Air is blown through a fin block on a plate; this cover keeps it there and lifts off for yearly cleaning. Datum: centre of the plate's top face, x against the flow, z up; mm.

- Plate: x ±212.5, y ±256. M4 threads at x ±27.5 and ±82.5, y ±246.
- Fins: x ±192, y ±227.2, 124.5 high.
- Inlet duct: its neck enters from x 227.5, 463 wide, top at z 148.3, with M4 nuts in its roof at x 241.5, y ±65 and ±195. Its floor, 1.5 thick and 465 wide, runs in to x 194.5. At x 255.5 the duct widens.
- Duct arms, also 463 wide outside, run in to x 100. Their feet, 1.5 thick, lie on the plate at x 100 to 150 and reach out to y ±254.
- A baffle hangs from the roof on seven 4 mm rivets at x −21, 70 apart, centred. Under it a strip of soft silicone foam, 15 x 456 and 10 thick, is pressed to 6.5 on the fins.
- Two side baffles of 1.5 sheet are spot welded inside the cover's walls, at x 22 to 42 on the +y side and −42 to −22 on the other. They close the gaps beside the fins to 1.1.
- Pressure inside up to 360 Pa; dusty indoor air.
- 1,000 a year, no forming tools.

A U of 1.5 mm 5052, laser cut, folded, spot welded to its side baffles and only then powder coated, needs no tool of its own. It is 470 wide and 150 high, which leaves 2 mm beside the duct's neck, 0.2 above it for paint and 1 mm beside the duct's floor. It runs 467.5 from the plate's outlet edge and stops 0.5 short of the duct's shoulder.

Pressure lifts it with at most 360 x 0.467 x 0.467 = 79 N. The foam, taken at 50 kPa, adds 0.015 x 0.456 x 50,000 = 342 N. Together that is 53 N a screw, little for eight M4 screws in two feet. The feet are 190 long and bent outward to y ±254, 2 mm inside the plate's edge. Slots 2 wide and 5.5 high beside them let the bend form without tearing the wall. Past the feet, a notch 2 mm high clears the duct's own feet.

Screw holes are 5.5 for M4, to take up the tolerance of bends and of the welded duct. Rivet holes are 4.2.

CAD program (FreeCAD, mm):

```python
"""Fan cover."""

import FreeCAD as App
import Part
from FreeCAD import Vector
import math

base_l = 425
base_w = 512
outlet_x = -base_l / 2
margin_y = 246  # line of the holes in the base's margins
sheet_t, bend_r = 1.5, 1.5
bend_out = bend_r + sheet_t
seam_gap = 0.5
rivet_hole = 4.2
m4_wide = 5.5  # takes up the tolerance of bends and welds
cover_l, cover_w, cover_h = 467.5, 470, 150
foot_l, foot_y, foot_r = 190, 254, 3  # feet on the base's margins
foot_screw_count, foot_screw_pitch = 4, 55
relief_w, relief_h = 2, 5.5
shoulder_x = outlet_x + cover_l + seam_gap
neck_x = shoulder_x - 28
lap_screw_count, lap_screw_pitch = 4, 130
arm_x = 100
arm_foot_l = 50
rivet_x, rivet_count, rivet_pitch = -21, 7, 70


def row(count, pitch):
    """Evenly spaced places about zero."""
    return [(i - (count - 1) / 2) * pitch for i in range(count)]


foot_holes = [(x, y) for y in (-margin_y, margin_y) for x in row(foot_screw_count, foot_screw_pitch)]
roof_holes = [((neck_x + shoulder_x) / 2, y) for y in row(lap_screw_count, lap_screw_pitch)]
rivet_holes = [(rivet_x, y) for y in row(rivet_count, rivet_pitch)]


def rounded_block(width, height, radius):
    """Block as long as the cover, with its two long upper edges rounded."""
    block = Part.makeBox(cover_l, width, height, Vector(outlet_x, -width / 2, 0))
    edges = [e for e in block.Edges
             if e.CenterOfMass.z > height - 0.01 and abs(e.CenterOfMass.y) > width / 2 - 0.01]
    return block.makeFillet(radius, edges)


def make_foot(wall_y):
    """A foot bent outward from the wall whose outer face lies at wall_y."""
    def point(y, z):
        return Vector(-foot_l / 2, y, z)

    bend_y = wall_y + bend_r

    def on_bend(radius):
        d = radius * math.sqrt(0.5)
        return point(bend_y - d, bend_out - d)

    section = Part.Wire([
        Part.Arc(point(wall_y - sheet_t, bend_out), on_bend(bend_out), point(bend_y, 0)).toShape(),
        Part.makeLine(point(bend_y, 0), point(foot_y, 0)),
        Part.makeLine(point(foot_y, 0), point(foot_y, sheet_t)),
        Part.makeLine(point(foot_y, sheet_t), point(bend_y, sheet_t)),
        Part.Arc(point(bend_y, sheet_t), on_bend(bend_r), point(wall_y, bend_out)).toShape(),
        Part.makeLine(point(wall_y, bend_out), point(wall_y - sheet_t, bend_out)),
    ])
    foot = Part.Face(section).extrude(Vector(foot_l, 0, 0))
    upright = [e for e in foot.Edges
               if abs(e.CenterOfMass.y - foot_y) < 0.01 and abs(e.Length - sheet_t) < 0.01]
    return foot.makeFillet(foot_r, upright)


def relief(x):
    """Round-ended slot across the cover, centred at x."""
    def point(dx, z):
        return Vector(x + dx, -base_w / 2, z)

    r = relief_w / 2
    section = Part.Wire([
        Part.makeLine(point(-r, -relief_h), point(r, -relief_h)),
        Part.makeLine(point(r, -relief_h), point(r, relief_h - r)),
        Part.Arc(point(r, relief_h - r), point(0, relief_h), point(-r, relief_h - r)).toShape(),
        Part.makeLine(point(-r, relief_h - r), point(-r, -relief_h)),
    ])
    return Part.Face(section).extrude(Vector(0, base_w, 0))


def wall_cuts():
    """Cuts in the lower edge of the cover's wall: reliefs beside its foot, and a notch over the duct's foot."""
    notch_h = sheet_t + seam_gap
    notch = Part.makeBox(arm_x + arm_foot_l + relief_w - foot_l / 2, base_w, 2 * notch_h,
                         Vector(foot_l / 2, -base_w / 2, -notch_h))
    return [relief(x) for x in row(2, foot_l + relief_w)] + [notch]


def holes(places, diameter):
    """Upright cylinders through the whole cover."""
    return [Part.makeCylinder(diameter / 2, cover_h + 2, Vector(x, y, -1)) for x, y in places]


cover = rounded_block(cover_w, cover_h, bend_out)
cover = cover.cut(rounded_block(cover_w - 2 * sheet_t, cover_h - sheet_t, bend_r))
cover = cover.cut(Part.makeBox(foot_l, base_w, bend_out, Vector(-foot_l / 2, -base_w / 2, 0)))

foot = make_foot(cover_w / 2)
cover = cover.multiFuse([foot, foot.mirror(Vector(0, 0, 0), Vector(0, 1, 0))]).removeSplitter()

cover = cover.cut(wall_cuts())
cover = cover.cut(holes(foot_holes + roof_holes, m4_wide) + holes(rivet_holes, rivet_hole))

result = cover.removeSplitter()
Part.show(result)
```
